- Front of a robot's mist cabinet: closes it, holds a tablet and gives access to fuses. 200 a year.
- Datum: robot's centre on the floor; x right, y rearward, z up, mm.
- Sides: skins with inner faces x=±221, from y=-170 back. Roof underside z=1119.
- Bulkhead: front face y=-99, M4 screws at x=±185, z=765 and 865. Floor plate: top z=435, M4 screws at x=±125, y=-181.5. All six screws go into 15 mm square ribs glued inside the front.
- Two 25 mm leg tubes pass through along y, at x=-174 and -86, z=417.5.
- Fuses and plugs: x=-150 to 150, z=815 to 917, reached from the front.
- A separate lower panel is screwed on at x=±65 and ±189, z=500, and at x=-148, z=400.
- A separate upper panel, x=±198, z=510 to 988, closes the way to the fuses. It pulls off three magnet strips, which sit on ledges glued inside the front.
- Tablet: 232 × 134, four M4 on 75 × 75, centre about z=1055, tilted back for a standing reader; its cable comes through under a small cowl and runs to a clip, each held by one 2.9 mm tapping screw.
- Room: nothing ahead of y=-210 below z=713. The robot's head stands there up to z=677, and the cabinet sinks by 33 against it when set down.
- Indoors, wiped with disinfectant.

One large shell with a bent profile, 200 times a year, is vacuum formed from ABS, with a 3 mm wall, and painted. Its open back is the tool's side, and its flanks lean by 1.5 degrees. At the rear it is 441.4 mm wide, so it slips inside the side skins, which cover its edge.

The face stands at y=-192, which keeps 18 mm from the forbidden zone. Above z=891 it leans forward by 17 degrees to a nose at z=1000, then back by 22 degrees. That upper slope is the tablet's seat, with four 4.5 mm holes, a 14 mm hole for the cable, and two 2.2 mm holes for the tapping screws of the cable's cowl and clip.

A window of 340 × 420 mm, centred at z=745, opens the way to fuses and plugs. The leg tubes get 29 mm holes, 2 mm clear all round. Two 20 mm holes under the chin let a driver reach the floor screws. The lower panel's upper four screws pass through 4.5 mm holes, and its lowest through a 2.7 mm one, into blocks glued inside, so they don't rely on the thin wall.

CAD program (build123d, mm):

```python
"""Front frame."""

import functools
import math
from build123d import *

UP = (0, 0, 1)
RIGHT = (1, 0, 0)
BACK = (0, 1, 0)
BOTH = (1, -1)
CUT = Mode.SUBTRACT
CLEAR = {3: 3.4, 4: 4.5, 5: 5.5, 6: 6.6, 8: 9}  # ISO 273 clearance holes
DRAFT = 3


def sin(angle):
    return math.sin(math.radians(angle))


def cos(angle):
    return math.cos(math.radians(angle))


def tan(angle):
    return math.tan(math.radians(angle))


DECK_TOP = 350
MODULE_W = 448
MODULE_TOP = 1122
MODULE_R = 60
SHELL_T = 3
FRAME_Y, FRAME_RIM_Y, FRAME_EDGE_R, FRAME_DRAFT = -192, -100, 20, 1.5
CHIN_Z, CHIN_R, CREASE_Z, CREASE_R, NOSE_Z, NOSE_R = 378, 48, 891, 30, 1000, 24
LEAN, BROW = 17, 22  # forward above the crease, backward above the nose
NOSE_Y = FRAME_Y - (NOSE_Z - CREASE_Z) * math.tan(math.radians(LEAN))
PANEL_SCREWS = [(x, 500) for x in (-189, -65, 65, 189)]
CHIN_SCREW_X, CHIN_SCREW_ANGLE = -148, 27
FRAME_WINDOW = (340, 420, 745)
TABLET_UP = 61
VESA = 75
TABLET_CABLE_AT = (145, 39)
TABLET_CABLE_HOLE = 14
COWL_SCREW = (-11, 9)
CABLE_CLIP_AT = (120, -48)
FLOOR_Z = 430
TUBE_D = 25
LEG_X = 174
INNER_LEG_X = -86
LEG_Z = FLOOR_Z - TUBE_D / 2
RIB = 15
CHIN_RIBS = [(sx * 125, FRAME_Y + SHELL_T + RIB / 2) for sx in BOTH]


def facing(y):
    """A sketch plane in x and z, whose normal points to the front."""
    return Plane.XZ.offset(-y)


def flank(x):
    """A sketch plane in y and z, whose normal points to the right."""
    return Plane.YZ.offset(x)


def bosses(d, starts, way, length, mode=Mode.ADD):
    with Locations([Plane(start, z_dir=way).location for start in starts]):
        Cylinder(d / 2, length, align=(Align.CENTER, Align.CENTER, Align.MIN), mode=mode)


def holes(d, starts, way, depth):
    bosses(d, starts, way, depth, CUT)


def circles(d, spots, mode=CUT):
    with Locations(list(spots)):
        Circle(d / 2, mode=mode)


def outline(plane, corners):
    """A polygon of (u, v) or (u, v, radius) corners."""
    points = [corner[:2] for corner in corners]
    clockwise = sum(a[0] * b[1] - a[1] * b[0] for a, b in zip(points, points[1:] + points[:1])) < 0
    with BuildSketch(plane) as sketch:
        Polygon(*(points[::-1] if clockwise else points), align=None)
        for u, v, radius in (corner for corner in corners if len(corner) > 2):
            fillet(sketch.vertices().sort_by_distance((u, v, 0))[0], radius)
    return sketch.sketch


def beside(path, gap):
    """The open path of (u, v) or (u, v, radius) corners, moved to its left by gap."""
    ways = [(Vector(b[:2]) - Vector(a[:2])).normalized() for a, b in zip(path, path[1:])]
    moved = []
    for corner, before, after in zip(path, ways[:1] + ways, ways + ways[-1:]):
        point = Vector(corner[:2]) + Vector(UP).cross(before + after) * (gap / (1 + before.dot(after)))
        moved.append((point.X, point.Y, *(radius - gap * math.copysign(1, before.cross(after).Z) for radius in corner[2:])))
    return moved


def front_line():
    """The module's face in y and z, from under the chin up over the brow; the inside lies to its right."""
    return [(0, CHIN_Z + FRAME_Y * tan(DRAFT)), (FRAME_Y, CHIN_Z, CHIN_R), (FRAME_Y, CREASE_Z, CREASE_R), (NOSE_Y, NOSE_Z, NOSE_R), (NOSE_Y + 160 * tan(BROW), NOSE_Z + 160)]


def arch(y, inset, bottom):
    """The module's outline seen from the front."""
    x, top, radius = MODULE_W / 2 - inset, MODULE_TOP - inset, MODULE_R - inset
    return outline(facing(y), [(-x, bottom), (x, bottom), (x, top, radius), (-x, top, radius)])


def brow_plane():
    """The tablet's seat: x to the right, y up the brow."""
    return Plane((0, NOSE_Y + TABLET_UP * sin(BROW), NOSE_Z + TABLET_UP * cos(BROW)), RIGHT, (0, -cos(BROW), sin(BROW)))


@functools.cache
def frame_body(wall, past=0):
    depth, rim = 150, SHELL_T + 0.3 + wall
    line = beside(front_line(), -wall)
    with BuildPart() as body:
        loft([arch(FRAME_RIM_Y + past, rim - past * tan(FRAME_DRAFT), DECK_TOP), arch(FRAME_RIM_Y - depth, rim + depth * tan(FRAME_DRAFT), DECK_TOP)], ruled=True)
        extrude(outline(flank(0), [*line, (0, line[-1][1])]), MODULE_W, both=True, mode=Mode.INTERSECT)
        face = [f for f in body.faces() if abs(f.center().X) < 1 and f.center().Y < FRAME_RIM_Y - 1 and f.normal_at().Z < 0.9]
        edges = [edge for f in face for edge in f.edges()]
        fillet([edge for edge in edges if abs(edge.center().X) > 1 or edge.center().Z > MODULE_TOP - 20], FRAME_EDGE_R - wall)
    return body.part


def frame_windows(y):
    width, height, z = FRAME_WINDOW
    with BuildSketch(facing(y)) as windows:
        with Locations((0, z)):
            RectangleRounded(width, height, 30)
        circles(TUBE_D + 4, [(-LEG_X, LEG_Z), (INNER_LEG_X, LEG_Z)], Mode.ADD)
    return windows.sketch


def chin_seat():
    """Where the screw under the left leg bears on the lower panel."""
    axis = CHIN_SCREW_X, FRAME_Y + CHIN_R, CHIN_Z + CHIN_R * tan(45 - DRAFT / 2)
    return Plane(axis, RIGHT, (0, -cos(CHIN_SCREW_ANGLE), -sin(CHIN_SCREW_ANGLE))).offset(CHIN_R + SHELL_T)


def shifted(spots, by):
    return [(x + by[0], y + by[1]) for x, y in spots]


with BuildPart() as frame:
    add(frame_body(0))
    add(frame_body(SHELL_T, 1), mode=CUT)
    extrude(frame_windows(FRAME_RIM_Y), 150, mode=CUT)
    holes(CLEAR[4], [(x, FRAME_Y, z) for x, z in PANEL_SCREWS], BACK, SHELL_T)
    holes(20, [(x, FRAME_Y + CHIN_R, CHIN_Z + CHIN_R * tan(45 - DRAFT / 2)) for x, _ in CHIN_RIBS], (0, -cos(35), -sin(35)), CHIN_R + 1)  # for the driver, behind the lower panel
    holes(2.7, [chin_seat().origin], -chin_seat().z_dir, 2 * SHELL_T + 1)
    with BuildSketch(brow_plane()):
        with GridLocations(VESA, VESA, 2, 2):
            Circle(CLEAR[4] / 2)
        circles(TABLET_CABLE_HOLE, [TABLET_CABLE_AT], Mode.ADD)
        circles(2.2, [CABLE_CLIP_AT, *shifted([COWL_SCREW], TABLET_CABLE_AT)], Mode.ADD)
    extrude(amount=-SHELL_T - 1, mode=CUT)

result = frame.part
```
